This piece brings the slow output of a robot joint to an encoder at the drive's far end, and guides cables through the middle. Distances count from the front face of the gear's output ring.

- **Gear and driven link:** both have 34 mm pilot bores, 2.5 deep, facing each other. Ten M5 screws on a 44 mm circle, the first at 0°, clamp your piece between them; a 4 mm dowel at 18° passes through. The faces are 60 mm across and transmit 157 N m.
- **Motor shaft:** a 21 mm bore, spinning, from 6 to 98 mm back. Your piece is pushed through it from the front.
- **Encoder ring:** 20 H6 bore, its front face 100 mm back, 2 wide, without play.
- **Bearing:** 20 × 27 × 4, from 104.5 to 108.5 back; it must slide off.
- **Cables:** plugs 11 mm across pass through. A 17 mm bush snaps into either end, with barbs 4.8 mm in that stand out 0.35.

200 a year, two a robot.

Any play between link and encoder would be read as motion, so the piece has a disc clamped in the joint itself. Disc and tube are turned in one from 7075-T6.

The disc is 60 mm across and 2 thick. Spigots of 33.96 mm, 2.2 long, centre it in both pilots. Because they do, the dowel's hole can be 0.1 mm wide of the pin.

The tube is 112.7 mm long, with a 17 mm bore for plugs and bush. Its outside of 19.98 clears the spinning shaft by 0.5 mm all round and lets the bearing slide. The encoder ring's seat is 0.035 mm over 20 for a press fit, and a collar of 20.8 stops the ring. That collar is as large as the 21 mm bore lets through.

Grooves 1.5 wide and 0.45 deep, starting 4.6 mm from each end, catch the bush's barbs. The wall is 1.5 mm, and about 1 at the rear groove; the joint's torque passes through the disc, not the tube.

The model, in OpenSCAD:

```openscad
/* Output shaft 25. The output screws clamp its disc between gear and driven piece, which its spigots centre; its tube has a raised seat and a collar for the output encoder ring.
The harness bush snaps into a groove in either end: the front one in a roll joint, the rear one in a pitch joint.
z runs forward, toward the driven piece; the front face of the gear's output ring, from which the brief counts, is at z = 44. */

$fn = 96;
eps = 0.01;

PLAY = 0.04;  // of pilots and bonded seats, off the shaft
BEARING_SLIP = 0.02;  // off the output tube
LEAD_IN = 0.5;
EDGE = 0.3;
DOWEL_PLAY = 0.1;  // of the output dowel in the output shaft's disc, which its spigots centre
PILOT_LONG = 2.2;
RING_SEAT = 3;
RING_FACE = 5;
COVER_LONG = 11.5;
RING_PRESS = 0.035;  // by which the output encoder ring's seat stands over the ring's H6 bore
STEP = 0.4;  // of the shoulders that stop the output ring and the rear grommet
BARB_AT = 4.8;
BARB_GROOVE = [1.5, 0.45];  // width and depth of the barbs' groove in the tube
BARB_PLAY = 0.2;  // its play behind them

// Sizes of the module. Its z runs toward the output, from the joint between gear and front plate.
output_d = 60;
spline = 10;
race = 31.5;
stand = 2.5;
dowel = 4;
out_screw_hole = 5.5;  // clearance for M5
out_screws = 10;
out_circle = 44;
disc = 2;
pilot = 34;
tube_d = 20;
bore = 17;
plate = 6;
housing = 34;
brake_long = 13;

top = spline + race;
ring = top + stand;
face = ring + disc;
back = -plate - housing;
brake_back = back - brake_long;
end = brake_back - COVER_LONG;

front = face + PILOT_LONG;
rear = ring - PILOT_LONG;
spigot = pilot - PLAY;
tube = tube_d - BEARING_SLIP;
collar = tube_d + 2 * STEP;
seat = brake_back - RING_SEAT;
ring_seat = tube_d + RING_PRESS;
ring_face = brake_back - RING_FACE;

// The barb groove's diameter, and how far its two flanks lie from the tube's end.
groove = bore + 2 * BARB_GROOVE[1];
near = BARB_AT - BARB_PLAY;
far = near + BARB_GROOVE[0];

function point(corner) = [corner[0] / 2, corner[1]];

function toward(from, to, distance) = from + (to - from) / norm(to - from) * distance;

// Half section of a round piece: corners [diameter, z], or [diameter, z, chamfer].
module profile(corners) {
    n = len(corners);
    polygon([
        for (i = [0 : n - 1])
            let (c = corners[i], at = point(c))
            each len(c) > 2
                ? [for (k = [n - 1, 1]) toward(at, point(corners[(i + k) % n]), c[2])]
                : [at]
    ]);
}

// A hole through the disc, on the circle of the output screws.
module disc_hole(d, angle) {
    rotate([0, 0, angle])
        translate([out_circle / 2, 0, ring - eps])
            cylinder(d = d, h = disc + 2 * eps);
}

module output_shaft_holes() {
    for (k = [0 : out_screws - 1])
        disc_hole(out_screw_hole, 360 * k / out_screws);
    // Between the first two output screws.
    disc_hole(dowel + DOWEL_PLAY, 180 / out_screws);
}

difference() {
    rotate_extrude()
        profile([
            [bore, front, LEAD_IN], [spigot, front, EDGE], [spigot, face],
            [output_d, face], [output_d, ring], [spigot, ring], [spigot, rear, EDGE],
            [tube, rear], [tube, seat + 2], [collar, seat + 1], [collar, seat],
            [ring_seat, seat], [ring_seat, ring_face], [tube, ring_face - EDGE],
            [tube, end, EDGE], [bore, end, LEAD_IN]
        ]);
    for (z = [front - far, end + near])
        translate([0, 0, z])
            cylinder(d = groove, h = far - near);
    output_shaft_holes();
}
```
